The tool of a lifting arm hangs from a vertical wrist and turns in this housing. Heights are from its underside.

- Top, at 160 mm: the forearm's flange, 160 mm across, with four M10 bolts at (±34, ±59) and two 8 mm dowels at (±64, 0). Nuts go on from below.
- Bearings: two angular-contact, 40 x 80 x 18 mm, at 17 to 35 and 117 to 135 mm. The tool hangs from the upper one, which pushes its outer ring down.
- Underside: a lip seal, 62 x 80 x 10 mm, from 0 to 10 mm, and a brake disc on four M5 screws on a 97 mm circle.
- Above the upper bearing, the shaft nut and an air union must be reachable from the top.

The load is 1.8 kN downward and 400 Nm of tilting, at the end of a long forearm, where weight counts. The brake sits on the tool: when on, it pushes the disc up with 2.8 kN, 78 mm from the axis, and the tool down as hard. Quantity: 80 a year.

Weight at the end of a forearm loads every joint behind it, and the forces here are modest: 400 Nm, and up to 220 Nm more from the brake, over 100 mm between bearings are at most 6.2 kN on each. So I turn the housing from 6061 aluminium hollow bar.

The bearing seats are 79.98 mm, with a 72 mm bore between them. That leaves a 4 mm shoulder under the upper ring, and the hanging 1.8 kN and the brake's 2.8 kN together press on it with only 4.8 MPa. The upper seat runs straight out to the top, so nut and union can be reached. The lower one runs out to the underside and takes the seal as well.

The body is 112 mm outside, a 16 mm wall that has room for the M5 threads. An 18 mm flange of 160 mm matches the forearm's. The bolt holes lie far enough out for the M10 nuts to clear the body. The dowels are pressed into the flange and set its place.

The part in CadQuery (millimetres):

```python
"""Wrist housing."""

import math
import cadquery as cq

PITCH = {4: 0.7, 5: 0.8, 6: 1, 8: 1.25, 10: 1.5, 12: 1.75, 16: 2, 20: 1.5, 24: 1.5, 33: 1.5}
CLEAR = {4: 4.5, 5: 5.5, 6: 6.6, 8: 9, 10: 11, 12: 13.5, 16: 17.5, 20: 22}
CORE = {d: round(d - p, 1) for d, p in PITCH.items()}
RING_FIT = 0.02
DOWEL_D = 8
TIP_FLANGE_D = 160
TIP_HOLES = [(x, y) for x in (-34, 34) for y in (-59, 59)]
TIP_DOWELS = [(x, 0) for x in (-64, 64)]
WRIST_D = 112
WRIST_H = 160
WRIST_FLANGE_T = 18
WRIST_PCD = 97
WRIST_BEARING = (40, 80, 18)
WRIST_SEATS = (17, 117)


def tapped(d, depth):
    """A blind thread, drilled three pitches deeper."""
    core = CORE[d] / 2
    drilled = depth + math.ceil(3 * PITCH[d])
    point = core / math.tan(math.radians(59))
    return (
        cq.Workplane("XZ")
        .polyline([(0, 0), (d / 2, 0), (d / 2, depth), (core, depth), (core, drilled), (0, drilled + point)])
        .close()
        .revolve(360, (0, 0, 0), (0, 1, 0))
        .val()
    )


seat, width = WRIST_BEARING[1] - RING_FIT, WRIST_BEARING[2]
low, high, neck = WRIST_SEATS[0] + width, WRIST_SEATS[1], WRIST_H - WRIST_FLANGE_T

# The half section, as radius and height, with its 1 mm chamfers.
section = [
    (seat / 2 + 1, 0),
    (WRIST_D / 2 - 1, 0),
    (WRIST_D / 2, 1),
    (WRIST_D / 2, neck),
    (TIP_FLANGE_D / 2 - 1, neck),
    (TIP_FLANGE_D / 2, neck + 1),
    (TIP_FLANGE_D / 2, WRIST_H - 1),
    (TIP_FLANGE_D / 2 - 1, WRIST_H),
    (seat / 2 + 1, WRIST_H),
    (seat / 2, WRIST_H - 1),
    (seat / 2, high),
    (36, high),
    (36, low),
    (seat / 2, low),
    (seat / 2, 1),
]

thread = tapped(5, 14)
threads = cq.Workplane("XY").polarArray(WRIST_PCD / 2, 0, 360, 4).eachpoint(lambda loc: thread.moved(loc))

housing = (
    cq.Workplane("XZ")
    .polyline(section)
    .close()
    .revolve(360, (0, 0, 0), (0, 1, 0))
    .copyWorkplane(cq.Workplane("XY", origin=(0, 0, WRIST_H)))
    .pushPoints(TIP_HOLES)
    .hole(CLEAR[10], WRIST_FLANGE_T)
    .pushPoints(TIP_DOWELS)
    .hole(DOWEL_D, WRIST_FLANGE_T)
    .cut(threads)
)

result = housing
```
